Background: a gantry carriage drags the moving end of a cable chain that lies out beyond its front edge. This piece joins the two.

Requirements, with y 0 on the carriage's centre line and negative toward the front:
- The carriage deck ends at y -205. Its flat top has two M8 threads at y -130 and -180, on one line.
- The chain's end bracket stands level with the deck's top plus your thickness. It is 80 mm wide, centred on y -425 on the same line, and 4 mm thick. It is held by two M6 x 12 screws from above, 60 mm apart along y.
- A second chain runs at the same height beyond y -471.
- Chain and cables load the end with up to 150 N, downward or along the travel.
- Dry hall, 20 a year.

Twenty flat arms call for nothing more than a laser-cut strip, so I look only for its width and thickness.

The arm is 80 mm wide and 355 long. It ends at y -465, flush with the bracket and 6 mm clear of the next chain. From the deck's edge to the chain's middle it overhangs 220 mm. At 150 N that is 33 N m, which an 8 mm plate takes at 39 MPa with about 0.8 mm of droop. Aluminium of the same thickness would droop three times as far.

Eight millimetres also suits the screws: 12 less the bracket's 4 leaves exactly 8 mm of M6 thread in the arm. Two 9 mm holes take the deck's screws. S235, zinc-plated, with 6 mm corners.

The model, in build123d:

```python
"""Short tow arm."""

from build123d import *

Z = Vector(0, 0, 1)
SIDES = (-1, 1)
CLEAR = {4: 4.5, 5: 5.5, 6: 6.6, 8: 9, 10: 11, 12: 13, 16: 17.5, 18: 18.5, 20: 26}
TOW_W = 80
TOW_T = 8
TOW_Y = (-130, -180)
CHAIN_W = 80
TROUGH_Y = -468
LANES = (TROUGH_Y - 43, TROUGH_Y + 43)


def aim(point=(0, 0, 0), z=Z, x=None):
    """The place at a point whose own z, and x if given, lie along those ways."""
    return Location(Plane(origin=point, x_dir=x, z_dir=z))


def grid(dx, dy, at=(0, 0)):
    return [(at[0] + i * dx / 2, at[1] + j * dy / 2) for i in (SIDES if dx else (0,)) for j in (SIDES if dy else (0,))]


def level(spots, z):
    return [(x, y, z) for x, y in spots]


def about(width, middle=0):
    return middle - width / 2, middle + width / 2


def drilled(d, depth, spots, out=Z):
    """Holes into a face that looks along out."""
    with Locations(*[aim(p, out) for p in spots]):
        Cylinder(d / 2, depth, align=(Align.CENTER, Align.CENTER, Align.MAX), mode=Mode.SUBTRACT)


def outline(corners, radius=0, plane=Plane.XY):
    """A sketch through the corners, rounded if a radius is given."""
    area = sum(a[0] * b[1] - a[1] * b[0] for a, b in zip(corners, [*corners[1:], corners[0]]))
    with BuildSketch(plane) as sketch:
        Polygon(*(corners if area > 0 else corners[::-1]), align=None)
        if radius:
            fillet(sketch.vertices(), radius)
    return sketch.sketch


def panel(xs, ys, radius=0, plane=Plane.XY):
    return outline([(xs[0], ys[0]), (xs[1], ys[0]), (xs[1], ys[1]), (xs[0], ys[1])], radius, plane)


CHAIN_SCREWS = 60
lane = LANES[1]

with BuildPart() as arm:
    extrude(panel(about(TOW_W), (lane - CHAIN_W / 2, TOW_Y[0] + 20), 6), TOW_T)
    drilled(CLEAR[8], TOW_T, [(0, y, TOW_T) for y in TOW_Y])
    drilled(6, TOW_T, level(grid(0, CHAIN_SCREWS, (0, lane)), TOW_T))

result = arm.part
```
